Two of a toy quadcopter's four rotors turn clockwise, seen from above; this is their propeller. Heights are from the top of the drive stub, in mm.

- Stub: 2.8 across at its top, 8.6 tall, with two keys 3.5 across and 1.3 wide at their top, from its foot up to -5.4. Stub and keys widen downward with 0.6° of draft a side, so the stub is 3.0 across at its foot.
- A 1.4 mm tapping screw, 4 long with a 2.7 head, goes into the stub's top.
- The next rotor is 94.8 away and equally large. A guard rail stands at radius 47.4, below -2. Inside radius 43 everything underneath stays below -4.
- Lift: 0.13 N in hover near 7,800 rpm on 1.2 mN m; peak 9,800 rpm.
- It hits walls and fingers. Users replace it and must not confuse it with its anticlockwise twin.
- 400,000 a year.

Low hover power wants a large disc, and 85 mm leaves almost 10 mm to the neighbour and about 5 mm to the rail. At 9,800 rpm the tips move at 44 m/s, so I want a blade that yields: polypropylene, about 0.7 mm thick, injection moulded.

Each of the two blades is 13 mm wide at the shoulder and about 8 mm near the tip. Its angle falls from about 20° near the shoulder to 11° at the tip, because the outer part meets the air faster. The straight edge leads.

The screw clamps a 0.9 mm hub floor onto the stub's end. The hub's foot stays 0.2 mm clear of the gear below, so the floor always seats first, and the key slots carry the torque. The screw head sits in a recess.

One raised dot on the blade marks this hand.

The part in build123d (millimetres):

```python
"""Propeller A. Heights are those of the whole craft: the top of the drive stub, the brief's zero, is at z = 39.4."""

import math
from bisect import bisect
from build123d import *

SPIN = (-1, 1, -1, 1)                 # 1: anticlockwise from above
HANDS = ("A", "B", "A", "B")
MARK_D, MARK_H, MARK_PITCH = 1.1, 0.2, 1.8
DRAFT = 1
SKY = 45                              # above every moulding
CLEAR_D = 1.6
HEAD_D = 3.2
DECK = 28.8                           # floor of the gear well
FLANGE_H = 0.4
GEAR_Z = DECK + FLANGE_H
GEAR_W = 1.3
COLLAR_H = 0.3
STUB_D, STUB_TOP, STUB_PLAY = 2.8, 39.4, 0.1                         # the propeller's seat on the gear
KEY_D = 3.5
KEY_W = 1.2
KEY_TOP = 34
PROP_R, HUB_D, HUB_TOP, CAP_D, BLADE_Z, SCREW_SEAT = 42.5, 5.3, 43, 7.2, 39.9, 40.3
HUB_Z, CONING = GEAR_Z + GEAR_W + COLLAR_H, 1
BLADE = [(0, 0, 0, 0, 1.1), (11, -2.4, 19, 0.016, 0.78), (22, -2.1, 17, 0.02, 0.72), (33, -1.6, 14, 0.02, 0.7), (44, -1.2, 11, 0.02, 0.7)]
ROOT_HALF, WAIST_X, SHOULDER, TIP_LEAD, TIP_TRAIL = 4.3, 3.6, (10.5, -9.2), (34.5, 2.9), (42.1, -5.4)
BLADE_MARK_X = 6.5


def tan(degrees):
    return math.tan(math.radians(degrees))


def eased(table, x):
    """The values at x on a smooth curve through a table's rows; the first column is x."""
    k = min(max(bisect([row[0] for row in table], x) - 1, 0), len(table) - 2)
    before, a, b, after = (table[min(max(k + i, 0), len(table) - 1)] for i in (-1, 0, 1, 2))
    step = b[0] - a[0]
    t = (x - a[0]) / step
    slopes = [((b[i] - before[i]) / (b[0] - before[0]), (after[i] - a[i]) / (after[0] - a[0])) for i in range(1, len(a))]
    return [p + (q - p) * t * t * (3 - 2 * t) + step * t * (1 - t) * ((1 - t) * m - t * n) for p, q, (m, n) in zip(a[1:], b[1:], slopes)]


def turned(*profile):
    """A solid of revolution about z from its corners (radius, height)."""
    with BuildPart() as part:
        with BuildSketch(Plane.XZ):
            with BuildLine():
                Polyline(*profile, close=True)
            make_face()
        revolve(axis=Axis.Z)
    return part.part


def post(d, z0, z1, draft=DRAFT):
    """A round post or core pin, d across at z0, that widens toward z1."""
    return turned((0, z0), (d / 2, z0), (d / 2 + abs(z1 - z0) * tan(draft), z1), (0, z1))


def pad(length, width, z0, z1, draft=DRAFT, corner=0.0, x=0.0, y=0.0):
    """A block, length by width at z0, that widens toward z1; corners of half the width make it an oval."""
    with BuildPart() as part:
        for z, grow in ((z0, 0), (z1, abs(z1 - z0) * tan(draft))):
            with BuildSketch(Plane.XY.offset(z)), Locations((x, y)):
                if corner == width / 2:
                    SlotOverall(length + 2 * grow, width + 2 * grow)
                elif corner:
                    RectangleRounded(length + 2 * grow, width + 2 * grow, corner + grow)
                else:
                    Rectangle(length + 2 * grow, width + 2 * grow)
        loft(ruled=True)
    return part.part


def marks(hand):
    """The places of the dots that tell the two hands apart."""
    return GridLocations(1, MARK_PITCH, 1, "AB".index(hand) + 1)


def keyed_stub(play):
    """The propeller's seat: a drafted round with two keys at its foot."""
    with BuildPart() as part:
        add(post(KEY_D + play, KEY_TOP + 2 * play, HUB_Z, 0.6))
        add(pad(2 * KEY_D, KEY_W + play, STUB_TOP, HUB_Z, 0.6), mode=Mode.INTERSECT)
        add(post(STUB_D + play, STUB_TOP, HUB_Z, 0.6))
    return part.part


def camber_line(x, hand, reach, share):
    """Across the blade at x, reach to each side of its middle: the top (share 1), the mean line (0) or the underside (-1)."""
    both = [(-r, -y, -angle, camber, thick) for r, y, angle, camber, thick in BLADE[:0:-1]] + BLADE
    middle, angle, camber, thick = eased(both, x)
    height = lambda v: BLADE_Z + CONING * (x / PROP_R) ** 2 + (middle + v) * tan(angle) - camber * v * v + share * (thick / 2 - 0.0015 * v * v)
    pull = 2 * height(0) - (height(reach) + height(-reach)) / 2
    return [(x, hand * (middle + v), z) for v, z in ((-reach, height(-reach)), (0, pull), (reach, height(reach)))]


hand = -1

sections = []
for x in range(-44, 45, 4):
    top, under = camber_line(x, hand, 8, 1), camber_line(x, hand, 8, -1)
    sections.append(Wire([Edge.make_bezier(*top), Edge.make_line(top[2], under[2]), Edge.make_bezier(*under[::-1]), Edge.make_line(under[0], top[0])]))
with BuildPart() as part:
    add(Solid.make_loft(sections))
    with BuildSketch() as plan:
        with BuildLine():
            for way in (1, -1):
                at = lambda x, y: (way * x, way * hand * y)
                Line(at(-WAIST_X, ROOT_HALF), at(*TIP_LEAD))
                Bezier(at(*TIP_LEAD), at(PROP_R - 2.5, TIP_LEAD[1] - 0.2), at(PROP_R + 0.6, 0.5), at(PROP_R - 0.1, TIP_TRAIL[1] + 1))
                RadiusArc(at(PROP_R - 0.1, TIP_TRAIL[1] + 1), at(TIP_TRAIL[0] - 0.6, TIP_TRAIL[1]), hand * 1.1)
                Polyline(at(TIP_TRAIL[0] - 0.6, TIP_TRAIL[1]), at(*SHOULDER), at(WAIST_X, -ROOT_HALF))
        make_face()
        fillet(plan.vertices().filter_by(lambda v: abs(v.X) < SHOULDER[0] + 1), 1.5)
    extrude(amount=SKY, dir=(0, 0, 1), mode=Mode.INTERSECT)
    # The screw clamps the hub's floor on the stub's end, so the hub stands clear of the gear; the keys carry the torque
    foot = HUB_Z + 2 * STUB_PLAY
    add(turned((0, foot), (HUB_D / 2 - 0.1, foot), (HUB_D / 2 + 0.05, BLADE_Z - 0.1), (CAP_D / 2, BLADE_Z - 0.1), (CAP_D / 2 - 0.05, BLADE_Z + 0.5),
               (HUB_D / 2 + 0.2, BLADE_Z + 1.4), (HUB_D / 2, HUB_TOP - 0.4), (HUB_D / 2 - 0.3, HUB_TOP), (0, HUB_TOP)))
    add(keyed_stub(STUB_PLAY), mode=Mode.SUBTRACT)
    add(turned((0, foot), (STUB_D / 2 + 0.3, foot), (STUB_D / 2, foot + 0.6), (0, foot + 0.6)), mode=Mode.SUBTRACT)
    add(post(HEAD_D, SCREW_SEAT, HUB_TOP), mode=Mode.SUBTRACT)
    add(post(CLEAR_D, STUB_TOP, SCREW_SEAT, 0), mode=Mode.SUBTRACT)
    for dot in marks(HANDS[SPIN.index(hand)]).locations:
        x = BLADE_MARK_X + dot.position.Y
        _, y, z = Edge.make_bezier(*camber_line(x, hand, 8, 1)).position_at(0.5)
        with Locations((x, y)):
            add(post(MARK_D - 0.2, z + MARK_H + 0.1, z - 0.4, 10))

result = part.part
```
